One corner of a robot's load deck sticks out beyond the electronics box below it and needs a prop from the box's corner. The datum is the outer edge of the angle plate on that corner, at the height of the deck's underside. The angle has M5 screw places on one face, 15 mm from the edge, 25 and 103 mm down. A third screw, 128 mm down, holds the angle alone, and its head must stay free. Along the diagonal, the deck's two 40 mm rails meet from 82 to 139 mm out. The box's cover sheet ends near the edge, just below the deck, and must stay free. Its sides are turned down outside the box, to 10 mm below the deck's underside, but only from 34 mm beside the edge. At worst 300 N rests on this deck corner. The robot works outdoors, and two props are needed a year.

The load hangs out along the diagonal, so the prop is a wing standing on edge in that direction, where thin sheet is stiff. One fold turns it into a flange on the angle's face. It is laser cut and folded from 2 mm aluminium 5052-H32.

The wing reaches about 96 mm out from the edge and so gets 14 mm under the rails. Its lower side slopes up, as the bending dies away towards the tip. At the root it is 110 mm deep: 300 N × 89 mm = 27 N m gives only about 7 MPa there, and about 15 MPa near the rails.

The two screw holes are 78 mm apart. As the wing leaves their face at 45°, the load hangs 63 mm out from the face and 78 mm to the side of the screws. The upper screw is thus pulled with 300 N × 63 / 78 = about 240 N, and loaded across with 300 N sideways and 150 N down, together about 340 N; an M5 bears both easily. The pull bends the flange between fold and screw head, and stresses it far more than the wing: 240 N × 10 mm on some 30 mm of 2 mm sheet gives about 120 MPa. That needs the H32 temper, which yields at 160 MPa or more. The top edge is stepped down by 3.5 mm next to the box, to keep off the cover sheet, and rises to the rails beyond it.

CAD program (CadQuery, mm):

```python
"""Deck gusset. Its origin is on the ground under the box's corner: 2 mm in from both outer faces of the angle,
and 740 mm below the deck's underside. The box lies toward +x and +y."""

import math
import cadquery as cq

CLEAR = {3: 3.4, 4: 4.5, 5: 5.5, 6: 6.6, 8: 9, 10: 11}
SHEET, COVER_T, BEND_R = 2, 1.5, 2              # COVER_T is the box's cover sheet
SETBACK = SHEET + BEND_R
GASKET_GAP = 2
BOX_HALF = 400
DECK_Z = 740
BOX_TOP = DECK_Z - COVER_T - GASKET_GAP
ANGLE_BOLT = 387
ANGLE_BOLT_Z = [612, 637, 715]
ANGLE_NECK = 25
GUSSET_OUT, GUSSET_Z = 92, 626

WING_ROOT = 3

# A flange on one leg of the corner angle, bent out along the diagonal
root, tip = -SHEET, -SHEET - WING_ROOT
flange_end = ANGLE_NECK + SETBACK
across = SHEET / math.sqrt(2)
inner_bend = (root - SHEET, root + SHEET * math.tan(math.pi / 8))
mid_z = (GUSSET_Z + BOX_TOP) / 2

flange = (
    cq.Workplane("XY", origin=(0, 0, GUSSET_Z))
    .polyline([
        (tip, tip),
        (root, root),
        (root, flange_end),
        (root - SHEET, flange_end),
        inner_bend,
        (tip - across, tip + across),
    ])
    .close()
    .extrude(BOX_TOP - GUSSET_Z)
)
flange = flange.edges(cq.selectors.NearestToPointSelector((root, root, mid_z))).fillet(BEND_R + SHEET)
flange = flange.edges(cq.selectors.NearestToPointSelector((*inner_bend, mid_z))).fillet(BEND_R)

bolt_holes = (
    cq.Workplane("YZ", origin=(-SHEET, 0, 0))
    .pushPoints([(BOX_HALF - ANGLE_BOLT, z) for z in ANGLE_BOLT_Z if z > GUSSET_Z])
    .circle(CLEAR[5] / 2)
    .extrude(-SHEET)
)

# The wing stands on the diagonal
wing = (
    cq.Workplane(cq.Plane(origin=(tip, tip, 0), xDir=(-1, -1, 0), normal=(-1, 1, 0)))
    .polyline([
        (0, GUSSET_Z),
        (GUSSET_OUT, DECK_Z - 4),
        (GUSSET_OUT, DECK_Z),
        (12, DECK_Z),
        (8, BOX_TOP),
        (0, BOX_TOP),
    ])
    .close()
    .extrude(SHEET)
)

result = flange.cut(bolt_holes).union(wing)
```
